A round polyethylene tank, 420 mm in diameter, holds water at 9 °C in rooms of up to 40 °C. It stands in the air that leaves the condenser, up to 20 K warmer than the room. Its wall must not drip or take up much of the chiller's 10 kW. The wall is straight for 520 mm above the underside. Angles below run anticlockwise from +x, heights from the underside.

Passing through the wall:
- two 45 mm sockets parallel to y, at x = 53, heights 80 and 315, on the +y side;
- four fittings with 24 mm collars: -120° at 497, 150° at 380, 37° at 55 and 480;
- a 20 mm pipe at 0°, 480.

Two uprights press on the insulation at -57° and 123°, and straps go round it. Chocks at 52° and 213° stand 222 mm from the axis. Hands reach the tank from the -y side. 400 a year.

Closed-cell foam keeps damp air off the cold wall. I use 10 mm sheet, cut flat by laser and wrapped round, which needs no mould. With foam of 0.035 W/mK, and air of up to 60 °C round the tank, the leak is at most 0.70 m² × 3.5 × 51 K = 125 W, a little over 1% of the cooling. It also leaves 2 mm to the chocks for tape.

The jacket covers the full 520 mm. Its ends meet in one seam with a gap of 0.5 mm. The seam lies at -114°, on the side that hands can reach, clear of the uprights, the chocks and the fitting at -120°.

All seven openings are cut in the flat. Those for the sockets are 49 mm wide but 46 mm high, because the sockets leave the round wall at a slant. The collars get 26 x 25 mm and the pipe 22 x 21 mm, so the foam closes round each with little gap. Left open, though, these gaps and the seam would let damp air in to the cold wall, which would drip there. So self-adhesive closed-cell foam tape, 50 mm wide and 2 mm thick, closes the seam over its full height; it is cut out round the fitting at -120°, which stands only 23 mm from the seam. Pieces of the same tape, cut to fit close, seal the foam to each socket and fitting and to the pipe. All of it goes on after the fittings, and before the tank is filled with cold water.

The model, in CadQuery:

```python
"""Tank jacket."""

import math
import cadquery as cq


def polar(radius, angle):
    return (radius * math.cos(math.radians(angle)), radius * math.sin(math.radians(angle)), 0)


CASTOR_H, BASE_H = 105, 45
DECK = CASTOR_H + BASE_H
EVAP_Z = 715
EVAP_PORTS = (72, 480)
FOAM = 10
LOW_PORT = EVAP_Z - EVAP_PORTS[1] / 2
TANK = (187, -40)
TANK_R = 210
TANK_Z = DECK + FOAM
JACKET_H = 520
TANK_PORT_X = 240
LEVEL_ANGLE = -120
LEVEL_Z = 657
JACKET_SEAM = -114  # foam tape closes the seam, and the foam round each opening
FOAM_GAP = 0.5
OVERFLOW_Z = 640
OVERFLOW_D = 20
SOCKET_D = 45
SIGHT_ANGLE = 37
SIGHT_Z = (215, 640)
BLEED_ANGLE = 150
BLEED_Z = 540
PUMP = (-103, 232, 240)


def jacket(radius, start, end, seam, openings):
    """Foam that is cut flat and wrapped round; an opening is (angle, z, width, height)."""
    gap, far = math.degrees(FOAM_GAP / radius), radius + FOAM + 1
    body = (
        cq.Workplane("XZ")
        .moveTo(radius + FOAM / 2, (start + end) / 2)
        .rect(FOAM, end - start)
        .revolve(360 - gap, (0, 0, 0), (0, 1, 0))
        .rotate((0, 0, 0), (0, 0, 1), seam + gap / 2)
    )
    for a, z, width, height in openings:
        near = math.sqrt(radius**2 - (width / 2) ** 2) - 1
        opening = (
            cq.Workplane(radial(a, z))
            .workplane(offset=near)
            .ellipse(width / 2, height / 2)
            .workplane(offset=far - near)
            .ellipse(width / 2 * far / near, height / 2)
            .loft(combine=False)
        )
        body = body.cut(opening)
    return body


def radial(angle, z):
    return cq.Plane(origin=(0, 0, z), xDir=polar(1, angle + 90), normal=polar(1, angle))


TANK_SOCKETS = [(TANK_PORT_X - TANK[0], z - TANK_Z) for z in (PUMP[2], LOW_PORT)]
TANK_BULKHEADS = [(LEVEL_ANGLE, LEVEL_Z - TANK_Z), (BLEED_ANGLE, BLEED_Z - TANK_Z), *[(SIGHT_ANGLE, z - TANK_Z) for z in SIGHT_Z]]

ports = [(math.degrees(math.acos(x / (TANK_R + FOAM / 4))), z, SOCKET_D + 4, SOCKET_D + 1) for x, z in TANK_SOCKETS]

result = jacket(TANK_R, 0, JACKET_H, JACKET_SEAM, [*ports, *[(a, z, 26, 25) for a, z in TANK_BULKHEADS], (0, OVERFLOW_Z - TANK_Z, OVERFLOW_D + 2, OVERFLOW_D + 1)])
```
